A cat toy is switched on and off through its belly, by a fingertip pressing upward. Take z = 0 at the inner seat round the belly's hole, positive into the body. The hole is 7.3 mm across, and the seat has room for a 9.4 mm disc. Above it hangs a tact switch with a 2 mm plunger, its tip at z = 2.77; it needs 1.6 N and moves 0.25 mm. The switch body starts at 3.17. Outside, the belly's skin lies at about −2.1, dished round the hole to about −1.6. The part goes in from inside before the switch, must not fall out or press the switch by itself, and meets saliva and hair. Volume: 100,000 a year.

A flange does the retaining: at 8.6 mm it can't pass the 7.3 mm hole, and the switch above keeps the button from lifting away. The body is 7 mm across, which leaves 0.15 mm all round to slide in.

The stem ends at z = 2.47, 0.3 mm short of the plunger, so moulding tolerance can't hold the switch down. Full travel is then 0.3 + 0.25 = 0.55 mm. The face stands at −2.3, about 0.7 mm proud of the dish's edge, so a fingertip can push it through that travel, while it barely stands out from the belly.

It is moulded in ABS. The middle is hollowed to a 1.1 mm floor round the stem, which avoids a thick lump that would sink. The stem tapers from 2.2 to 1.8 mm for release, and its foot is rounded by 0.4 mm.

The model, in build123d:

```python
"""Button."""

from build123d import *

ROOT_R = 0.4
USB_HIGH = 3.26
BOARD_T = 0.8
BOARD_TOP = -USB_HIGH / 2
BOARD_Z = BOARD_TOP - BOARD_T
SWITCH_HIGH = 1.5
SWITCH_STEM_D = 2
BUTTON_D = 7
BUTTON_FLANGE_D = 8.6
BUTTON_FLANGE = 0.9
BUTTON_SEAT_Z, BUTTON_FACE_Z, BUTTON_FREE = -6.7, -9, 0.3  # free travel before it meets the switch

top, face = BOARD_Z - SWITCH_HIGH - BUTTON_FREE - BUTTON_SEAT_Z, BUTTON_FACE_Z - BUTTON_SEAT_Z
r, flange, stem = BUTTON_D / 2, BUTTON_FLANGE_D / 2, SWITCH_STEM_D / 2
with BuildPart() as button:
    with BuildSketch(Plane.XZ) as profile:
        Polygon((0, face), (r - 0.4, face), (r - 0.03, face + 0.4), (r, 0), (flange, 0), (flange - 0.03, BUTTON_FLANGE),
                (r - 1, BUTTON_FLANGE), (r - 1.1, face + 1.1), (stem + 0.1, face + 1.1), (stem - 0.1, top), (0, top), align=None)
        fillet(profile.vertices().filter_by_position(Axis.Y, face + 1, face + 1.2), ROOT_R)
    revolve()

result = button.part
```
